A gas burner heats painted parts by infrared. Its hot face is a row of four tiles, and this is one of them. Premixed LPG and air pass through from behind and must burn on the front.

Requirements:
- Pass 0.44 litres of cold mixture a second, with only a few pascals to drive it.
- Glow at about 850 °C without letting the flame strike back.
- Sit in a row at 137 mm pitch, in a seat 98 mm wide and 15 mm deep. Soft seals take 2 mm behind the tile, 2 mm between tiles and 2 mm at each side.
- Seals and frame cover up to 6.5 mm along the short edges and 4.5 mm along the long edges. No gas may come out there.
- The tile is slid into place against the soft seals.
- 20,000 are needed a year.

Cordierite grows little with heat, so it stands a red-hot front and a cool back. The tile is pressed with its ports and fired, which suits 20,000 a year. The seat leaves 135 x 94 x 13 mm.

Ports of 1.4 mm are narrower than the roughly 2 mm at which a cold flame dies. There are 2,071, in a triangular pattern at 2.4 mm pitch, which leaves 1 mm webs. Together they open 3,190 mm², so 0.44 l/s passes at 0.14 m/s.

No port lies within 6.5 mm of the short sides or 4.5 mm of the long ones, so none opens under a seal. Slanted furrows 0.4 mm deep cross the front. Every port opens on the edge of one, which steadies its flame. The back edge has a 0.8 mm chamfer, so it rides over the soft tape instead of cutting it.

The model, in build123d:

```python
"""Plaque."""

from math import radians, sin
from build123d import *

PLAQUE_L = 135
PLAQUE_W = 94
PLAQUE_T = 13
PLAQUE_R = 2
MARGIN, END_MARGIN = 4.5, 6.5  # solid edges, which the cover and the gaskets bear on
PORT_D, PORT_PITCH, FURROWS, RELIEF, PLAQUE_CHAMFER = 1.4, 2.4, 37, 0.4, 0.8

row = PORT_PITCH * sin(radians(60))
rows, across = int((PLAQUE_W / 2 - MARGIN - PORT_D / 2) / row), int(PLAQUE_L / PORT_PITCH)
grid = [(PORT_PITCH * (i - j / 2), row * j) for j in range(-rows, rows + 1) for i in range(-across, across)]
ports = [Wire.make_circle(PORT_D / 2, Plane((x, y, -1))) for x, y in grid if abs(x) < PLAQUE_L / 2 - END_MARGIN - PORT_D / 2]
with BuildPart() as plaque:
    with BuildSketch():
        RectangleRounded(PLAQUE_L, PLAQUE_W, PLAQUE_R)
    extrude(amount=PLAQUE_T)
    chamfer(plaque.faces().sort_by(Axis.Z)[0].edges(), PLAQUE_CHAMFER)
    with BuildSketch(Plane.XY.offset(PLAQUE_T)):  # every port opens on the edge of a slanted furrow, which steadies its flame
        with Locations((PORT_PITCH / 2, 0)), GridLocations(2 * PORT_PITCH, 0, FURROWS, 1):
            Rectangle(row, 2 * PLAQUE_W, rotation=30)
        Rectangle(PLAQUE_L - 2 * END_MARGIN, (2 * rows + 1) * row, mode=Mode.INTERSECT)
    extrude(amount=-RELIEF, mode=Mode.SUBTRACT)
    extrude(Face(Wire.make_rect(2 * PLAQUE_L, 2 * PLAQUE_W, Plane((0, 0, -1))), ports), PLAQUE_T + 2, dir=(0, 0, 1), mode=Mode.INTERSECT)

result = plaque.part
```
